Needed: the strut that carries an above-knee wearer's weight from the seat under the sitting bone down to the socket's base. 300 a year, each shaped to its wearer.

Datum: the socket's axis on the base's top. The strut stands in a cuff whose floor is 7.5 mm up and whose top is 28 mm up. The cuff fits an outer face curved across to a 70 mm radius, 44 wide at most, 71 mm from the axis there and leaning out by 10°. Three M5 screws cross it, at 0° and ±13.5° round the curve, 14 and 6 mm above the floor.

For the reference limb the outer face lies 78.4 mm out at 67 high, 74 at 155, and 78.4 and upright from 250. A seat slider runs on that upright part, with 40 mm of travel. Its own roof covers the strut's end, at 336.8 with the seat at its lowest. It is locked by a screw 320 up, in a nut with a 9 mm shank. The limb reaches 60 mm from the axis.

Proof load: 2,490 N downward on the seat, 73 mm from the axis and 355 up, or 395 with the seat at its highest.

This is a column, so stiffness across its thin side decides. From the cuff's top to the load on the seat, at its highest, is 367 mm, free at the top. A solid 42 x 5 mm blade would buckle at about 0.8 kN. At 10 mm thick, hollow, the section has about 2,800 mm⁴ and holds π² x 70,000 x 2,800 / (4 x 367²) = 3.6 kN, 1.4 times the proof load, with less metal than the solid blade.

I extrude it in 6061 with walls of 1.6 mm and two webs of 1.2 mm, which make three cells. The webs lie 6 mm to each side of the middle. They flank the 9 mm hole, so the seat's screw can't crush the section.

The width is 42 mm, curved to the cuff's 70 mm radius, with 2 mm edges. Three gentle bends, of 200, 600 and 300 mm radius, follow the limb and end upright for the slider. The cuff's screws get 5.3 mm holes. The strut ends at 331 mm, which leaves 5 mm for a cap over the open cells.

CAD program (CadQuery, mm):

```python
"""Seat strut."""

from math import cos, radians, sin, sqrt
import cadquery as cq

CUFF_WALL = 3
CUFF_LEAN = 10
CUFF_HOLE = 5.3
CUFF_SCREWS = [(-13.5, 6), (0, 14), (13.5, 6)]  # angle across the cuff, height above its floor
STRUT_FOOT = (71, 7.5)
STRUT_CURVE = 70
STRUT_HALF = 21
STRUT_EDGE = 2
STRUT_TOP = 336
SEAT_STRUT_T, STRUT_WALL, STRUT_WEB, STRUT_WEB_T = 10, 1.6, 6, 1.2
STRUT_CAP = 5
STRUT_END = STRUT_TOP - STRUT_CAP
STRUT_RUN = [25, (200, 14.5), 25, (600, -8.5), 33, (300, 4)]  # straights, and bends toward the limb, up to the upright top
SEAT_SCREW_H = 320
SEAT_NUT_D = 9


def polar(r, angle):
    return r * cos(radians(angle)), r * sin(radians(angle))


def run_path(start, heading, run):
    """A flat path of straights (length) and tangent bends (radius, degrees to the left), and its end."""
    at = cq.Vector(*start)
    path = cq.Workplane("XZ").moveTo(at.x, at.y)
    for step in run:
        if isinstance(step, tuple):
            radius, turn = step
            side = 90 if turn > 0 else -90
            centre = at + cq.Vector(*polar(radius, heading + side))
            middle, end = (centre + cq.Vector(*polar(radius, heading - side + turn * k)) for k in (0.5, 1))
            path = path.threePointArc((middle.x, middle.y), (end.x, end.y))
            heading += turn
        else:
            end = at + cq.Vector(*polar(step, heading))
            path = path.lineTo(end.x, end.y)
        at = end
    return path, at


CUFF = cq.Location((STRUT_FOOT[0], 0, STRUT_FOOT[1]), (0, CUFF_LEAN, 0)) * cq.Location((-STRUT_CURVE, 0, 0))
STRUT_PATH, STRUT_KNEE = run_path(STRUT_FOOT, 90 - CUFF_LEAN, STRUT_RUN)
STRUT_CROWN = STRUT_KNEE.x


def arc_section(inner, outer, low, high, corner):
    """A slice of the ring about the strut's centre of curve."""

    def on_ring(r, y):
        return sqrt(r**2 - y**2), y

    middle = (low + high) / 2
    outline = (
        cq.Workplane("XY")
        .moveTo(*on_ring(inner, low))
        .threePointArc(on_ring(inner, middle), on_ring(inner, high))
        .lineTo(*on_ring(outer, high))
        .threePointArc(on_ring(outer, middle), on_ring(outer, low))
        .close()
    )
    face = cq.Face.makeFromWires(outline.val())
    return face.fillet2D(corner, face.Vertices()).outerWire()


def strut_cells():
    inner, outer = STRUT_CURVE - SEAT_STRUT_T + STRUT_WALL, STRUT_CURVE - STRUT_WALL
    side = STRUT_HALF - STRUT_WALL
    near, far = STRUT_WEB - STRUT_WEB_T / 2, STRUT_WEB + STRUT_WEB_T / 2
    return [arc_section(inner, outer, low, high, 1) for low, high in [(-side, -far), (-near, near), (far, side)]]


section = cq.Face.makeFromWires(
    arc_section(STRUT_CURVE - SEAT_STRUT_T, STRUT_CURVE, -STRUT_HALF, STRUT_HALF, STRUT_EDGE),
    strut_cells(),
)

# the section swept up the strut's contour
path = STRUT_PATH.lineTo(STRUT_CROWN, STRUT_END).wire()
piece = cq.Workplane(obj=section.moved(CUFF)).sweep(path, transition="transformed")

# cuff screw holes
for angle, z in CUFF_SCREWS:
    place = CUFF * cq.Location((0, 0, 0), (0, 0, angle)) * cq.Location((STRUT_CURVE + CUFF_WALL, 0, z), (0, 90, 0))
    hole = cq.Workplane(cq.Plane(place)).circle(CUFF_HOLE / 2).extrude(-(CUFF_WALL + SEAT_STRUT_T + 2))
    piece = piece.cut(hole)

# seat screw hole
seat_hole = (
    cq.Workplane("YZ", origin=(STRUT_CROWN + 1, 0, SEAT_SCREW_H))
    .circle(SEAT_NUT_D / 2)
    .extrude(-(SEAT_STRUT_T + 2))
)

result = piece.cut(seat_hole)
```
